A keyed pinion sits on a servo motor's 22 mm shaft and must stay tight against the shaft's shoulder through years of reversing. One central screw pulls it there. This part passes the screw's force to the pinion.

- The pinion's end has a recess 32 mm in diameter and 8.5 mm deep. The 22 mm bore starts at its floor.
- The shaft ends 0.5 mm below that floor and has an M6 thread.
- Screw: M6 with a 10.5 mm button head 3.3 mm high, tightened to 10 kN.
- The screw's head may stand up to 3 mm out of the pinion.
- It runs in gear grease at about 2,900 rpm.
- 300 are needed each year.

The screw must clamp the pinion and not the shaft, so the washer has to bridge the 22 mm bore. A diameter of 30 mm gives it a 4 mm wide seat on the recess's floor and leaves 1 mm all round. The shaft's end stays 0.5 mm away.

Bridging sets the thickness. The head presses at a mean radius of 4.3 mm and the floor carries at 13, so the bending moment across a diameter is 10,000 / π × 8.7 = 27,700 N·mm. The section there is 30 - 6.6 = 23.4 mm wide. At 6 mm thick it sees 197 MPa; at 4 mm it would see 444, beyond the 355 at which S355 yields.

With 6 mm of washer in the 8.5 mm recess, the screw's head stands out by 0.8 mm. It is a plain disc with a 6.6 mm hole, so I laser-cut it from plate and tumble the edges.

CAD program (CadQuery, mm):

```python
"""Pinion washer."""

import cadquery as cq

CLEARANCE = {3: 3.4, 4: 4.5, 5: 5.5, 6: 6.6, 8: 9, 10: 11, 12: 13.5, 16: 18}

PINION_WASHER_D, PINION_WASHER_T = 30, 6

washer = (
    cq.Workplane("XY")
    .circle(PINION_WASHER_D / 2)
    .circle(CLEARANCE[6] / 2)
    .extrude(PINION_WASHER_T)
)

result = washer
```
